The cover closes the rear of a six-port module and holds down its circuit board, 106 x 37 mm, against a 20 N push from a plug in front. Taking the board's rear face and centre as datum, two rows of wire blocks, each 93.7 x 6.8 mm and centred 14.4 mm above and below the middle, stand 10.4 mm high and must stay open to a punch-down tool; pegs and solder tails rise up to 1.4 mm between the rows; two 2.6 mm screws with heads 4.9 mm wide and 2.16 mm high pass at 49.5 mm either side; and the steel frame's flanges, 43.5 mm over their outsides, end 3.6 mm in front. A wiring label of 70 x 19.5 mm goes on the outside, the next cover is at 110 mm pitch, V-0 applies, and 400,000 are needed a year.

Moulded in ABS V0 with 1.5 mm walls, the cover is 109.6 x 43.1 mm, which leaves 0.4 mm to the next one. Its top stands 3.4 mm above the board, so the blocks project 7 mm for the tool. Inside, 1.9 mm of height clears the pegs.

Each row has one window, 0.3 mm clear of the blocks a side. Half collars along the inner edges of the windows reach down to the board, as do two bosses 8.4 mm across at the screws. The screws therefore clamp the board directly, and the collars hold it between them against the plug's push.

The skirt is 6.5 mm deep and stops 0.5 mm short of the frame's flanges, so it never takes the clamping force from the board. The heads sit 1.5 mm deep in 5.4 mm recesses. Between the windows, 21.4 mm of flat surface takes the label. All of it draws straight from the mould.

The part in FreeCAD (millimetres):

```python
"""Cover. z points to the rear from the rear face of the steel frame's sheet; the board's rear face is at z = 16.6, its centre at x = y = 0."""

import math

import FreeCAD as App
import Part
from FreeCAD import Vector

WALL, RIB, ROOT_R, DRAFT = 1.5, 1.2, 0.5, 0.5  # all mouldings
PLAY = 0.2
WIDE_PLAY = 0.3
PANEL_H = 43.5
MODULE_PITCH = 110
BLOCKS, BLOCK_PITCH, ROW_Y = 3, 31.3, 14.5
BLOCK_L = 31.1
BLOCK_OUT = 2.3
BLOCK_IN = 3.5
ANVIL = 1
JACK_D = 23
NOSE = 8  # the jacks, which take the plugs, have their faces so far before z = 0
CARRIER_L = MODULE_PITCH - 2 * PLAY
BOARD_T = 1.6
BOARD_Z = JACK_D - NOSE
BOARD_TOP = BOARD_Z + BOARD_T
SCREW_HOLE = 3
COVER_L, COVER_H = CARRIER_L, PANEL_H - 2 * PLAY
COVER_Z, COVER_D, COVER_R = 20, 6.5, 0.7
BLOCK_W, BLOCK_Y = BLOCK_OUT + ANVIL + BLOCK_IN, (BLOCK_OUT + ANVIL - BLOCK_IN) / 2  # a wire block's width at the board; its middle, from ROW_Y
ROW_WINDOW = ((BLOCKS - 1) * BLOCK_PITCH + BLOCK_L + 2 * WIDE_PLAY, BLOCK_W + 2 * WIDE_PLAY)
SCREW_PITCH = 99
SINK_D = 5.4
SEAT_Z = COVER_Z - WALL


def row(count, pitch):
    """Evenly spaced places about 0."""
    return [(i - (count - 1) / 2) * pitch for i in range(count)]


def box(length, height, depth, y, z):
    """A box centred on (0, y) that stands on z."""
    return Part.makeBox(length, height, depth, Vector(-length / 2, y - height / 2, z))


def rect(length, height, y, z):
    x0, y0 = length / 2, height / 2
    corners = [(x0, y0), (-x0, y0), (-x0, -y0), (x0, -y0), (x0, y0)]
    return Part.makePolygon([Vector(cx, y + cy, z) for cx, cy in corners])


def rounded_rect(length, height, radius, z):
    x, y = length / 2 - radius, height / 2 - radius
    arcs = [
        Part.makeCircle(radius, Vector(cx, cy, z), Vector(0, 0, 1), start, start + 90)
        for cx, cy, start in [(x, y, 0), (-x, y, 90), (-x, -y, 180), (x, -y, 270)]
    ]
    edges = []
    for arc, following in zip(arcs, arcs[1:] + arcs[:1]):
        edges += [arc, Part.makeLine(arc.Vertexes[-1].Point, following.Vertexes[0].Point)]
    return Part.Wire(edges)


def inset(depth):
    """How far the draft brings a wall in over a depth."""
    return depth * math.tan(math.radians(DRAFT))


def shell_body(length, height, radius, depth, top_r):
    """A drafted block on the rim's plane, with its top edges rounded."""
    d, top = inset(depth), rim_z + depth
    body = Part.makeLoft([
        rounded_rect(length, height, radius, rim_z),
        rounded_rect(length - 2 * d, height - 2 * d, radius - d, top),
    ], True, True)
    return body.makeFillet(top_r, [e for e in body.Edges if e.BoundBox.ZMin > top - 0.01])


SCREW_AT = [(x, 0) for x in row(2, SCREW_PITCH)]

rim_z, rows = COVER_Z - COVER_D, 2 * (ROW_Y + BLOCK_Y)
row_at = row(2, rows)

cavity = shell_body(COVER_L - 2 * WALL, COVER_H - 2 * WALL, COVER_R, COVER_D - WALL, ROOT_R)
cover = shell_body(COVER_L, COVER_H, COVER_R + PLAY, COVER_D, COVER_R).cut(cavity)

# half collars and bosses that clamp the board
clamp_h = SEAT_Z - BOARD_TOP
between_rows = box(COVER_L, rows, clamp_h, 0, BOARD_TOP)
collars = []
for y in row_at:
    collar = box(ROW_WINDOW[0] + 2 * RIB, ROW_WINDOW[1] + 2 * RIB, clamp_h, y, BOARD_TOP)
    upright = [e for e in collar.Edges if e.BoundBox.ZLength > clamp_h / 2]
    collars.append(collar.makeFillet(RIB, upright).common(between_rows))
bosses = [
    Part.makeCylinder(SINK_D / 2 + WALL, clamp_h, Vector(x, y, BOARD_TOP))
    for x, y in SCREW_AT
]
d = inset(COVER_Z - BOARD_TOP)
windows = [
    Part.makeLoft([
        rect(*ROW_WINDOW, y, BOARD_TOP),
        rect(ROW_WINDOW[0] - 2 * d, ROW_WINDOW[1] - 2 * d, y, COVER_Z),
    ], True, True)
    for y in row_at
]
cover = cover.multiFuse(collars + bosses).removeSplitter()
for window in windows:
    cover = cover.cut(window)

for x, y in SCREW_AT:
    cover = cover.cut(Part.makeCylinder(SCREW_HOLE / 2, COVER_D, Vector(x, y, rim_z)))
    cover = cover.cut(Part.makeCylinder(SINK_D / 2, COVER_Z - SEAT_Z, Vector(x, y, SEAT_Z)))

result = cover.removeSplitter()
Part.show(result)
```
